Working in a honed 46 mm bore, this piece divides the oil of a car damper. It sits on a stem 11.97 mm in diameter, clamped between stacks of spring-steel shims, one on each face. The shim next to each face is 40 mm across, and the stacks are backed by 16 mm washers. Each stack must control the oil in one direction only and shut against the other. At 1 m/s, 1.5 litres a second pass, and the ports should cost little pressure beside the shims. A split PTFE band, 7 mm wide and 1.5 mm thick, runs on the bore and takes the side load. Pressure across the piston reaches 75 bar, or 11 kN. The stem has room for 15 mm of length. Yearly need: 400.

Two one-way paths through one disc call for ports that are shut on one face and fed on the other. I use eight 8 mm holes on a 14.5 mm radius, four for each direction in turn, with 3.1 mm of metal between them. The 40 mm shim overlaps each by 1.5 mm. On its feed side every hole has a slot, 8 mm wide and 2.5 mm deep, that runs out under the opposite shim to the rim. Four slots give 80 mm², so with the damper at 1 m/s the oil flows through them at 18 m/s. That is a velocity head of 1.4 bar, and with a discharge coefficient of 0.6 to 0.7 for sharp edges the slots cost 3 to 4 bar. The loss falls with the square of the speed, to under 0.4 bar at 0.3 m/s, where the shims damp about 1000 N in and 1700 N out, or 7 and 12 bar. But the pressure on a bending shim rises only with about the two-thirds power of the flow, to some 15 and 25 bar at 1 m/s. There the slots add up to a quarter on the way in, which is not little. They must be 11 mm wide instead of 8: that gives 110 mm², brings the loss down to between 1.5 and 2 bar, and still leaves 1.6 mm of flat face between each slot and the next port.

The body is 7075 aluminium, turned to 45.5 mm so that only the band touches the bore, then milled from both faces and tumbled. At 14 mm long it keeps 1 mm between the slots and the band's groove. Flat faces matter most, since the shims seal on them.

CAD program (FreeCAD, mm):

```python
"""Piston. Each port is shut by the shims on one face and fed under their rim by a slot in the other."""

import FreeCAD as App
import Part
from FreeCAD import Vector

BORE = 46
STEM_D = 12
PISTON_L, PORT_R, PISTON_PORT, PORT_PAIRS, FEED_W, FEED_DEPTH, BAND_W, BAND_T = 14, 14.5, 8, 4, 8, 2.5, 7, 1.5


def ring(d, inside, z0, z1):
    base = Vector(0, 0, z0)
    return Part.makeCylinder(d / 2, z1 - z0, base).cut(Part.makeCylinder(inside / 2, z1 - z0, base))


def piston_blank():
    band_z = (PISTON_L - BAND_W) / 2
    blank = ring(BORE - 0.5, STEM_D, 0, PISTON_L)
    rims = [e for e in blank.Edges if isinstance(e.Curve, Part.Circle)]
    return blank.makeChamfer(0.3, rims).cut(ring(100, BORE - 2 * BAND_T, band_z, band_z + BAND_W))


def polar_array(shape, start, count):
    return [shape.rotated(Vector(0, 0, 0), Vector(0, 0, 1), start + i * 360 / count) for i in range(count)]


def feed(z):
    """Slot with a round inner end, open through the rim."""
    r = FEED_W / 2
    a, b = Vector(PORT_R, r, z), Vector(PORT_R, -r, z)
    end = Part.Arc(a, Vector(PORT_R - r, 0, z), b).toShape()
    sides = Part.makePolygon([b, Vector(BORE, -r, z), Vector(BORE, r, z), a])
    return Part.Face(Part.Wire([end] + sides.Edges)).extrude(Vector(0, 0, FEED_DEPTH))


port = Part.makeCylinder(PISTON_PORT / 2, PISTON_L, Vector(PORT_R, 0, 0))
piston = piston_blank().cut(polar_array(port, 0, 2 * PORT_PAIRS))

for z, start in ((0, 0), (PISTON_L - FEED_DEPTH, 180 / PORT_PAIRS)):
    piston = piston.cut(polar_array(feed(z), start, PORT_PAIRS))

result = piston.removeSplitter()
Part.show(result)
```
